- Closes the right of a benchtop instrument's cabinet and lets its heat out.
- Datum: cabinet front (y), bench (z). The front shell's edge rises from the floor (z 23.5) at 45° to z 63, upright to z 229, and at 45° to a deck at z 286. From y 404 a hood continues at z 310.
- A finger pocket opens sideways at y 63 to 99, above z 258.
- M4 screws come up through the floor at y 110 and 500, and through the rear wall (inner face y 638.5) at z 70 and 270, all 12 mm in from the outer face.
- M4 threads wait behind the panel at y 119 and 299, z 274, and at y 444, z 298.
- A 3.5 mm rod must enter at y 97, z 252 to free the lid lock.
- Heat: 25 W motor at y 213, z 27 to 89; 180 W pump behind, with a fan in the rear wall. Fingers must stay out.
- 230 V wires run behind the panel, so its metal must be earthed. The floor has an M4 earth stud at y 330, 100 mm in from the outer face.
- Handled bare-handed; the deburring drum is too small for it. 400 a year.

Cooling sets most of the work in this panel: 340 holes of 4 mm on a 7 mm pitch. 140 lie low in front beside the motor, and 200 at the rear by pump and fan. Together they open 340 x 12.6 = 4,280 mm², yet no finger passes. A turret punch makes them all with one round tool, so the 1.5 mm DC01 sheet is punched, then folded and powder-coated.

Only the bottom and back edges are folded, 22 mm inward. These flanges lie on the floor and against the rear wall, and carry press-in nuts for the screws that come from outside. The other edges stay flat and follow the front shell, deck and hood, with a notch where the finger pocket opens.

The release hole is 4 mm, which leaves the rod 0.25 mm all round.

The blank is brushed while flat. That breaks the cut edges by 0.3 mm for bare hands, and needs no drum. The four 5.4 mm nut holes are punched after brushing and left sharp. A break on both rims would leave the press-in nuts only 0.9 mm of the 1.5 mm sheet to grip.

Paint parts the panel from the earthed floor, so it has an earth point of its own. The bottom flange has a 4 mm hole at y 330, 12 mm in from the outer face, also punched after brushing. An M4 stud is pressed in from below, its head flush so that the flange still lies flat on the floor. A cap keeps the powder off its thread and the metal round it. A lead joins it to the floor's earth stud, 88 mm away, with enough slack to be fastened before the panel goes on.

The part in build123d (millimetres):

```python
"""Right side."""

from build123d import *

WIDTH, DEPTH, HEIGHT = 290, 640, 310
SHEET = 1.5
BEND_R = 1.5
SETBACK = SHEET + BEND_R
EDGE_BREAK = 0.3  # on the cut edges of the outer panels
OUTER, INNER = WIDTH / 2, WIDTH / 2 - SHEET
FOOT_H = 22
SOLE, CHIN, BROW, DECK = FOOT_H + SHEET, 63, 229, 286
CHIN_Y, DECK_Y, HOOD_Y, WALL_Y = CHIN - SOLE, DECK - BROW, 404, 410
BACK_Y = DEPTH - SHEET
FLANGE = 22
DECK_FOLD = 28
KERB_SCREW_Z = DECK + 11
POCKET_Y = (63, 99)
POCKET_Z = 258
SIDE_SCREWS, SIDE_SCREW_Z, HOOD_SCREW = (119, 299), 274, (444, 298)
VENT_D, VENT_PITCH = 4, 7
VENT_FIELDS = [(150, 47, 28, 5), (601, 222, 8, 20), (594, 81, 4, 10)]  # middle y and z, columns, rows
TRAP_SLOT = (472, 242, 26, 4)
CLEAR = {2: 2.4, 3: 3.4, 4: 4.5, 5: 5.5, 6: 6.6}
CLINCH = {3: (4.2, 6.3, 1.5), 4: (5.4, 7.9, 2), 5: (6.4, 8.7, 2)}  # hole, body, height
LOCK_Y = 81
BOLT_Z = 252
RELEASE_Y, RELEASE_D = LOCK_Y + 16, 4  # a rod through the right side pushes the bolt's paddle, beside the hook
AXIS_Y = 213
SEAT_Z = 168
PORT_Z = 79
BRACKET_Z = -79.5
BRACKET_X = 34.5
EXHAUST_Y = 423
EXHAUST_Z = 284
EXHAUST_HOLE = 19
VALVE_Z = SEAT_Z + PORT_Z
VALVE_SCREWS = (-22, 52)
UP, DOWN, FRONT, BACK, LEFT, RIGHT = (0, 0, 1), (0, 0, -1), (0, -1, 0), (0, 1, 0), (-1, 0, 0), (1, 0, 0)


def at(x, y, z, way=UP):
    """A place whose z points that way."""
    return Location(Plane((x, y, z), (0, 1, 0) if way[0] else (1, 0, 0), way))


AXIS = Pos(0, AXIS_Y, SEAT_Z)
FIXINGS = [
    *[("Chassis", "Console", at(x, CHIN_Y + 13, FOOT_H, DOWN)) for x in (-60, 60)],
    *[("Chassis", "Bulkhead", at(x, WALL_Y + 12, FOOT_H, DOWN)) for x in (-60, 60)],
    *[("Console", "Bulkhead", at(x, WALL_Y - SHEET, KERB_SCREW_Z, FRONT)) for x in (-60, 100)],
    *[("Vacuum valve", "Bulkhead", at(x, WALL_Y + 2 * SHEET, VALVE_Z, BACK)) for x in VALVE_SCREWS],
    *[("Chassis", "Hood", at(x, DEPTH, HOOD_SCREW[1], BACK)) for x in (-90, 90)],
]
for side, s in (("Left side", -1), ("Right side", 1)):
    FIXINGS += [("Chassis", side, at(s * 133, y, FOOT_H, DOWN)) for y in (110, 500)]
    FIXINGS += [("Chassis", side, at(s * 133, DEPTH, z, BACK)) for z in (70, 270)]
    FIXINGS += [(side, "Console", at(s * OUTER, y, SIDE_SCREW_Z, (s, 0, 0))) for y in SIDE_SCREWS]
    FIXINGS += [(side, "Hood", at(s * OUTER, *HOOD_SCREW, (s, 0, 0)))]
EARTHS = [("Chassis", at(-45, BACK_Y, 60, FRONT)), ("Chassis", at(-15, BACK_Y, 60, FRONT)), ("Chassis", at(45, 330, SOLE)),
          ("Motor bracket", AXIS * at(BRACKET_X, 0, BRACKET_Z + 14, RIGHT) * Rot(Z=-90)), ("Console", at(INNER - SHEET, 385, DECK - DECK_FOLD / 2, LEFT)),
          ("Right side", at(133, 330, SOLE + SHEET))]


def folded(plane, corners, start, end, t=SHEET):
    """Sheet folded through these corners of one face, the metal on their left, from start to end along the plane's normal."""
    points = [Vector(p) for p in corners]
    left = [Vector(a.Y - b.Y, b.X - a.X).normalized() for a, b in zip(points, points[1:])]
    pairs = list(zip(left[:1] + left, left + left[-1:]))
    behind = [p + (m + n) * t / (1 + m.dot(n)) for p, (m, n) in zip(points, pairs)]
    with BuildPart() as sheet:
        with BuildSketch(plane.offset(start)) as section:
            Polygon(*points, *behind[::-1], align=None)
            for p, q, (m, n) in list(zip(points, behind, pairs))[1:-1]:
                for corner, radius in zip((p, q) if m.cross(n).Z > 0 else (q, p), (2 * t, t)):
                    fillet(section.vertices().sort_by_distance(corner)[0], radius)
        extrude(amount=end - start, dir=plane.z_dir)
    return sheet.part


def punch(d, places, reach=8):
    """Cuts round holes through the sheet at these places."""
    if places:
        with Locations(*places):
            Cylinder(d / 2, reach, mode=Mode.SUBTRACT)


def fixing_holes(name):
    punch(CLEAR[4], [place for outer, _, place in FIXINGS if outer == name])
    punch(CLINCH[4][0], [place for _, inner, place in FIXINGS if inner == name])
    punch(4, [place for piece, place in EARTHS if piece == name])


def make_side(name, s):
    top, bottom, back = DECK, SOLE + SETBACK, BACK_Y - SETBACK
    with BuildPart() as side:
        with BuildSketch(Plane.YZ.offset(INNER)):
            Polygon((CHIN - bottom, bottom), (back, bottom), (back, HEIGHT), (HOOD_Y, HEIGHT), (HOOD_Y, top), (POCKET_Y[1], top), (POCKET_Y[1], POCKET_Z),
                    (POCKET_Y[0], POCKET_Z), (POCKET_Y[0], top), (DECK_Y, top), (0, BROW), (0, CHIN), align=None)
            if s < 0:
                with Locations((EXHAUST_Y, EXHAUST_Z)):
                    Circle(EXHAUST_HOLE / 2, mode=Mode.SUBTRACT)
                with Locations(TRAP_SLOT[:2]):
                    SlotOverall(*TRAP_SLOT[2:], rotation=90, mode=Mode.SUBTRACT)
            else:
                with Locations((RELEASE_Y, BOLT_Z)):  # a rod through here frees the lid
                    Circle(RELEASE_D / 2, mode=Mode.SUBTRACT)
        extrude(amount=SHEET, dir=RIGHT)
        add(folded(Plane.XZ, [(OUTER - FLANGE, SOLE), (OUTER, SOLE), (OUTER, bottom + 1)], -back, -CHIN_Y - 8))
        add(folded(Plane.XY, [(OUTER, back - 1), (OUTER, BACK_Y), (OUTER - FLANGE, BACK_Y)], bottom, HEIGHT))
        if s < 0:
            mirror(about=Plane.YZ, mode=Mode.REPLACE)
        fixing_holes(name)
        punch(VENT_D, [at(s * OUTER, y, z, RIGHT) * hole for y, z, *count in VENT_FIELDS for hole in GridLocations(VENT_PITCH, VENT_PITCH, *count).local_locations])
    return side.part


edge = EDGE_BREAK
sheet = make_side("Right side", 1)
edge = edge
back = DEPTH + 1

cut = sheet.faces().filter_by(lambda face: 2 * face.area / sum(e.length for e in face.edges()) < SHEET + 0.01)
broad = set((sheet.faces() - cut).edges())
sharp = lambda e: e.is_closed and e.center().X < INNER - SHEET  # holes in the flanges, punched after brushing for press-in nuts and earth stud

result = chamfer([e for e in cut.edges() if e in broad and not sharp(e) and e.length > 2 * SETBACK and e.center().Y < back], edge) if edge else sheet
```
